- Joins a brake coil to two plug-in pins, inside the rim of the brake's steel magnet.
- Seat: a hole in the magnet, 7.2 across, from a height of 24 down to the coil at about 17.6, with its axis passing 3 beside the shaft's.
- Heights are measured from the shaft axis. The block's top lies at 23, so that it stays within the rim.
- Two contact sockets, 1.8 outside and 3.6 long below a 2.4 collar, stand 3 apart about the hole's axis. The collars rest on the block's top. Each has a groove, 0.1 deep and 0.6 long, at mid-length.
- Pins of 1 mm come from above and reach down to 20.
- The coil's two 0.4 leads are soldered underneath, with the block lifted out, and then coil up below it.
- 24 V, 0.33 A; up to 120 °C.
- 50,000 a year.

Two live sockets must stay apart from each other and from a steel hole only 7.2 mm wide. A moulded plug of PBT-GF30 V0 does both.

It is 7.1 mm across, which leaves 0.05 mm a side for adhesive, and narrows by 0.6° toward its inner end, where a 0.3 mm chamfer finds the hole. There is 1.2 mm of plastic between the sockets and about 1.1 mm outside them.

The block is moulded round the sockets. The plastic fills the groove in each, so a pin pushed in or pulled out can't move the socket along; the collar on top also takes the push.

Its length is that of the sockets below their collars, 3.6 mm. That leaves about 1.8 mm between it and the coil for the slack leads, and their solder ends stay reachable while the block is out of its hole.

The part in CadQuery (millimetres):

```python
"""Terminal block. It carries the two sockets in which the brake coil ends.

z = 0 is the block's top, 23 above the shaft axis; z points up, out of the hole.
"""

import cadquery as cq

DRAFT = 0.6
WAIST = (0.1, 0.6)  # depth and length of the groove that anchors a moulded-in contact
BLOCK_D = 7.2
BLOCK_L = 3.6
BLOCK_PLAY = 0.1
PIN_SOCKET_D = 1.8
BRAKE_PINS = [(-1.5, 0), (1.5, 0)]

socket_end = (BLOCK_L - WAIST[1]) / 2  # length of a socket above and below its waist

block = (
    cq.Workplane("XY")
    .circle((BLOCK_D - BLOCK_PLAY) / 2)
    .extrude(-BLOCK_L, taper=DRAFT)
    .faces("<Z")
    .edges()
    .chamfer(0.3)
)

# Its contact spring is left undrawn
result = (
    block.faces(">Z")
    .workplane()
    .pushPoints(BRAKE_PINS)
    .hole(PIN_SOCKET_D - 2 * WAIST[0])
    .faces(">Z")
    .workplane()
    .pushPoints(BRAKE_PINS)
    .hole(PIN_SOCKET_D, socket_end)
    .faces("<Z")
    .workplane()
    .pushPoints(BRAKE_PINS)
    .hole(PIN_SOCKET_D, socket_end)
)
```
